A welding robot's turret must not turn past its cable limit. This part, fixed on the base, stops it in both directions.

Datum: turret axis at x = y = 0, x forward, z = 0 on the base's top.
- A hardened 20 mm pin hangs from the turret at radius 150, its tip at z = 26. At zero it stands at −12°.
- ±170° must stay free; contact must follow within 2°.
- Urethane pads, 22 wide, 36 high and 5 thick, take the blow on each side, centred at radius 151, z = 48.
- Peak drive torque: 2,450 N m.
- Turning parts above: a ring of radius 135 from z = 18, and the turret's underside at z = 79.
- Base: M10 threads at (−154, −20), (−154, 3), (−152, 56); 10 mm dowels, 12 high, at (−176, −10), (−176, 62).
- A zero mark at 168° faces the turret's notch.
- 400 a year.

The pin pushes with 2,450 / 0.1482 = 16.5 kN, from either side. I put one lug at 168°, 16 mm thick and 37 mm long radially. With a pad on each face, contact comes at 180° − asin(23/150) = 171.2°.

The lug rises from a 22 mm sole to z = 72, which leaves 7 mm under the turret. The load acts 26 mm above the sole: 16,500 × 26 / 1,579 = 272 MPa at the root. Quenched and tempered 42CrMo4 bears that, and the block is milled from flat bar in one piece, so no weld lies at the root.

The pin's tip clears the sole by 4 mm, and the screw heads are sunk 11 mm to keep its path free. The dowels share the shear, so both holes are reamed to a position of 0.02. The lug's inner end, at radius 139, clears the ring by 4 mm. A notch 4 mm wide on top marks zero.

The model, in build123d:

```python
"""Stop block."""

import math
from collections import namedtuple
from build123d import *

X, Y, Z = Vector(1, 0, 0), Vector(0, 1, 0), Vector(0, 0, 1)
O = (0, 0)
CUT = Mode.SUBTRACT


def point(axis, h, spot=(0, 0)):
    """The point at h along an axis. A spot is (y, z) across X, (x, z) across Y and (x, y) across Z."""
    u, v = spot
    return Vector(h, u, v) if axis.X else Vector(u, h, v) if axis.Y else Vector(u, v, h)


def facing(origin, way):
    return Plane(origin, x_dir=Y if abs(way.X) > 0.9 else X, z_dir=way)


def across(axis, h):
    """The plane on which spots across that axis are drawn."""
    return facing(point(axis, h), -Y if axis.Y else axis)


def mount(way, h, spot=(0, 0), spin=0):
    """The place of a round piece whose own z points that way."""
    return facing(point(way, h, spot), way).location * Rot(0, 0, spin)


def polar(r, angle, about=(0, 0)):
    return about[0] + r * math.cos(math.radians(angle)), about[1] + r * math.sin(math.radians(angle))


def grid(us, vs, about=(0, 0)):
    return [(about[0] + u, about[1] + v) for u in us for v in vs]


def turn(points, angle, about=(0, 0)):
    """Spots turned about the origin, then moved."""
    c, s = polar(1, angle)
    return [(about[0] + p[0] * c - p[1] * s, about[1] + p[0] * s + p[1] * c, *p[2:]) for p in points]


def oblong(u0, u1, v0, v1, r=0):
    return [(u0, v0, -r), (u1, v0, -r), (u1, v1, -r), (u0, v1, -r)]


def corners(points):
    """A closed outline as (start, end, arc centre or None). A third number breaks that corner: over 0 a chamfer, under 0 a radius."""
    marks = []
    for k, p in enumerate(points):
        here, size = Vector(*p[:2]), p[2] if len(p) > 2 else 0
        back, ahead = ((Vector(*q[:2]) - here).normalized() for q in (points[k - 1], points[(k + 1) % len(points)]))
        half = math.radians(back.get_angle(ahead)) / 2
        leg = size if size >= 0 else -size / math.tan(half)
        marks.append((here + back * leg, here + ahead * leg, here + (back + ahead).normalized() * (-size / math.sin(half)) if size < 0 else None))
    steps = [step for mark, after in zip(marks, marks[1:] + marks[:1]) for step in (mark, (mark[1], after[0], None))]
    return [step for step in steps if (step[1] - step[0]).length > 1e-6]


def outline(points, plane=Plane.XY):
    """The face inside such an outline, on a plane."""
    edges = [Edge.make_line(a, b) if c is None else Edge.make_three_point_arc(a, c + ((a + b) / 2 - c).normalized() * (a - c).length, b) for a, b, c in corners(points)]
    face = Face(Wire(edges))
    return plane * (face if face.normal_at().Z > 0 else -face)


def prism(axis, h0, h1, points):
    return Solid.extrude(outline(points, across(axis, h0)), axis * (h1 - h0))


def half_section(profile):
    """The section (radius, height) of a round piece, to revolve about Z."""
    return outline(profile, Plane.XZ)


def turned(profile, axis=Z, spot=(0, 0)):
    return mount(axis, 0, spot) * Solid.revolve(half_section(profile), 360, Axis.Z)


Holes = namedtuple("Holes", "axis mouth end spots d kind through head pitch", defaults=("drill", True, None, 0))
Cut = namedtuple("Cut", "axis top floor points spot d island edge fit", defaults=(None, (0, 0), 0, 0, 0, False))
CLEAR = {3: 3.4, 4: 4.5, 5: 5.5, 6: 6.6, 8: 9, 10: 11, 12: 13.5, 16: 18}
COUNTERBORE = {3: 6.5, 4: 8, 5: 10, 6: 11, 8: 15, 10: 18, 12: 20}
POINT = math.tan(math.radians(20))  # a 140 degree drill point


def passing(axis, mouth, end, spots, m, sunk=0):
    return Holes(axis, mouth, end, spots, CLEAR[m], head=(COUNTERBORE[m], sunk) if sunk else None)


def reamed(axis, mouth, end, spots, d, through=False):
    return Holes(axis, mouth, end, spots, d, "ream", through)


def zero_notch(axis, face, floor, radii, angle, about=O):
    """One of the two radial notches, 4 wide, that line up when an axis is at zero."""
    return Cut(axis, face, floor, turn(oblong(*radii, -2, 2, 1.99), angle, about))


def pilot(h):
    """Diameter and full depth of the drill that goes ahead of a tap or reamer."""
    depth = abs(h.end - h.mouth)
    if h.kind == "tap":
        return round(h.d - h.pitch + 0.01, 1), depth + (0 if h.through else 2 * h.pitch)
    return (h.d - 0.2, depth + (0 if h.through else 1)) if h.kind == "ream" else (h.d, depth)


def removed(f):
    """The solids that a cut or a pattern of holes takes away."""
    if isinstance(f, Cut):
        if f.points:
            return [prism(f.axis, f.top, f.floor, f.points)]
        lead = [(f.d / 2, f.top + math.copysign(f.edge, f.floor - f.top))] * bool(f.edge)
        return [turned([(f.island / 2, f.top), (f.d / 2 + f.edge, f.top), *lead, (f.d / 2, f.floor), (f.island / 2, f.floor)], f.axis, f.spot)]
    (core, deep), depth, way = pilot(f), abs(f.end - f.mouth), math.copysign(1, f.end - f.mouth)
    wall = [(f.head[0] / 2, 0), (f.head[0] / 2, f.head[1]), (f.d / 2, f.head[1])] if f.head else [(f.d / 2, 0)]
    wall += [(f.d / 2, depth)] + [(core / 2, depth), (core / 2, deep)] * (deep > depth)
    profile = [(r, f.mouth + way * s) for r, s in [(0, 0), *wall, (0, deep + (0 if f.through else core / 2 * POINT))]]
    return [turned(profile, f.axis, spot) for spot in f.spots]


def machine(*features):
    """Takes cuts and holes out of the piece that is being built."""
    for kind in (Cut, Holes):
        tools = [solid for f in features if isinstance(f, kind) for solid in removed(f)]
        if tools:
            add(tools, mode=CUT)


BOX_BACK = -190
DOG_ANGLE = -12  # the J1 stop dog on the turret
STOP_ANGLE, STOP_BOLTS, STOP_DOWELS = DOG_ANGLE + 180, [(-154, -20), (-154, 3), (-152, 56)], grid((-176,), (-10, 62))
STOP_OUTLINE, STOP_SOLE, STOP_WALL, STOP_TOP = [(BOX_BACK, -35, -3), (-140, -35, -3), (-140, 10, -20), (-126, 76, -3), (BOX_BACK, 76, -3)], 22, 33, 72
LUG_RADII = (139, 176)
LUG_HALF = 8
STOP_CUTS = {name: Cut(Z, top, floor, turn(points, STOP_ANGLE)) for name, top, floor, points in (
    ("wall top", STOP_TOP, STOP_WALL, oblong(110, 230, LUG_HALF, 110)), ("lug back", STOP_TOP, STOP_WALL, oblong(LUG_RADII[1], 230, -20, 20, 10)), ("lug front", STOP_TOP, STOP_WALL, oblong(100, LUG_RADII[0], -20, 20, 10)),
    ("far side", STOP_TOP, STOP_SOLE, oblong(105, 230, -80, -LUG_HALF)), ("dog's path", STOP_WALL, STOP_SOLE, oblong(110, 172, LUG_HALF, 110, 10)))}
STOP_CUTS["zero notch"] = zero_notch(Z, STOP_TOP, STOP_TOP - 3, (LUG_RADII[0] - 5, LUG_RADII[1] + 5), STOP_ANGLE)
STOP_HOLES, STOP_DOWEL_HOLES = passing(Z, STOP_SOLE, 0, STOP_BOLTS, 10, 11), reamed(Z, 0, 13, STOP_DOWELS, 10)

with BuildPart() as block:
    extrude(outline(STOP_OUTLINE), STOP_TOP)
    machine(*STOP_CUTS.values(), STOP_HOLES, STOP_DOWEL_HOLES)

result = block.part
```
